A cast robot arm has two oval core openings in one of its flat faces. Each needs a lid that keeps soil and dust out of the hollow.

- Opening: 170 × 110 mm with round ends. The face around it is flat.
- Datum is the opening's centre. Six M5 threads lie at (±96, 0) and (±40, ±65) mm, with 14 mm of wall to screw into.
- Another link of the robot sweeps past, 33 mm above the face.
- No load but a hand leaning on it. People can touch its edges.
- The lid may come off now and then for a look inside.
- Quantity: 40 a year, all alike.

A flat lid is enough, laser-cut from 3 mm aluminium sheet, 5052-H32. It stays light on a moving arm, and with button-head screws it stands less than 6 mm proud, far below the 33 mm at which the other link passes.

The outline follows the opening at 22 mm all round: 214 × 154 mm with round ends. The screws sit in the middle of that border, about 11 mm from the lid's edge and 11 from the opening, so the lid is pressed down on both sides of each screw. The holes are 5.5 mm, which lets the lid settle on threads drilled in a casting.

The cut edges are within reach of a hand, so the lids are tumbled before painting. The shape is the same either way up, so it can't be fitted wrongly.

CAD program (CadQuery, mm):

```python
"""Arm cover."""

import cadquery as cq

ARM_WINDOW = (170, 110)
ARM_COVER = (214, 154, 3)
CLEARANCE = {3: 3.4, 4: 4.5, 5: 5.5, 6: 6.6, 8: 9, 10: 11, 12: 13.5, 16: 17.5}


def corners(a, b, centre=(0, 0)):
    return [(centre[0] + i * a / 2, centre[1] + j * b / 2) for i, j in ((1, 1), (-1, 1), (-1, -1), (1, -1))]


def oval_screws(x):
    a, b = (ARM_WINDOW[0] - ARM_WINDOW[1]) / 2, (ARM_WINDOW[1] + ARM_COVER[1]) / 4
    return [(x + a + b, 0), (x - a - b, 0), *corners(2 * a + 20, 2 * b - 2, (x, 0))]


t = ARM_COVER[2]

result = (
    cq.Workplane("XY")
    .slot2D(*ARM_COVER[:2])
    .extrude(t)
    .faces(">Z")
    .workplane(origin=(0, 0, t))
    .pushPoints(oval_screws(0))
    .hole(CLEARANCE[5])
)
```
